Rain runs down the front of a grill's hood and drips off its lower edge. This part catches it and sends it forward over the control panel, and covers the gap between panel and firebox.

Datum: the upper rear edge of the panel.
- The panel's top falls 8 degrees forward from that edge. The firebox's front wall stands directly behind it, 1.5 mm thick, as high as the edge and 987 mm long.
- The hood's foot drips 2.4 mm behind the edge, at 3 mm above it. From there its flange rises backward at 60 degrees.
- The hood's end plates are 1,063 mm apart inside and come down as low as its foot.
- Cooking grids lie with their front ends 6 mm behind the edge and their tops level with it. They have 4.5 mm of room at the back: pushed back 4.3 mm, to 10.3 mm behind the edge, they lift out straight up.
- Water must not get behind the part when wind pushes it back.
- Visible, wiped daily, hot on one side. Needed: 1,500 a year.

The part needs a slope forward and a barrier at its back, so it is a narrow strip with one bend. I take 1.2 mm 304, laser cut, braked once, seam welded on the panel and polished with it.

The strip continues the panel's 8 degree fall. It laps 13 mm over the panel, which leaves room for the seam, and runs 10 mm behind the edge, over the top of the firebox wall. More is not possible: its back ends 9.9 mm behind the edge, and the grids lift past at 10.3 mm once they are pushed back. At rest their front ends lie 3.9 mm in under the strip, 0.8 mm below it, so a grid that is not pushed back first catches on it.

The upstand is 6 mm high. Its face is 6.3 mm behind the drip line, and its top stands 4.4 mm above the hood's foot, so water blown back meets metal. It still clears the sloping flange by about 2 mm. The hood's foot passes 1.4 mm over the strip.

At 1,056 mm it covers the whole firebox wall and stays 3.5 mm inside each of the hood's ends.

The model, in CadQuery:

```python
"""Sill. The datum, the panel's upper rear edge, lies at y = 3, z = 283; y runs to the back and z up."""

from math import atan2, cos, degrees, radians, sin, tan
import cadquery as cq

SKIN = 1.2
HALF = 533
DECK = 283
WALL_FRONT = 3
PANEL = [(WALL_FRONT, DECK), (-82, 271)]
SILL_HALF, SILL_LAP, SILL_BACK, SILL_H = HALF - 5, 13, 10, 6  # its lap on the panel and its run behind it; the upstand's height


def step(point, angle, length):
    return point[0] + length * cos(radians(angle)), point[1] + length * sin(radians(angle))


def heading(a, b):
    return degrees(atan2(b[1] - a[1], b[0] - a[0]))


slope = heading(PANEL[1], PANEL[0])
front, back = (step(PANEL[0], slope, run) for run in (-SILL_LAP, SILL_BACK))
top = step(back, 90, SILL_H)
# the bend's inner corner, where the sheet's two upper faces meet
inner = (back[0] - SKIN, back[1] + SKIN / cos(radians(slope)) - SKIN * tan(radians(slope)))

sill = (
    cq.Workplane("YZ")
    .polyline([front, back, top, (top[0] - SKIN, top[1]), inner, step(front, slope + 90, SKIN)])
    .close()
    .extrude(SILL_HALF, both=True)
)
sill = sill.edges("|X").edges(cq.selectors.NearestToPointSelector((0, *inner))).fillet(SKIN)
sill = sill.edges("|X").edges(cq.selectors.NearestToPointSelector((0, *back))).fillet(2 * SKIN)

result = sill
```
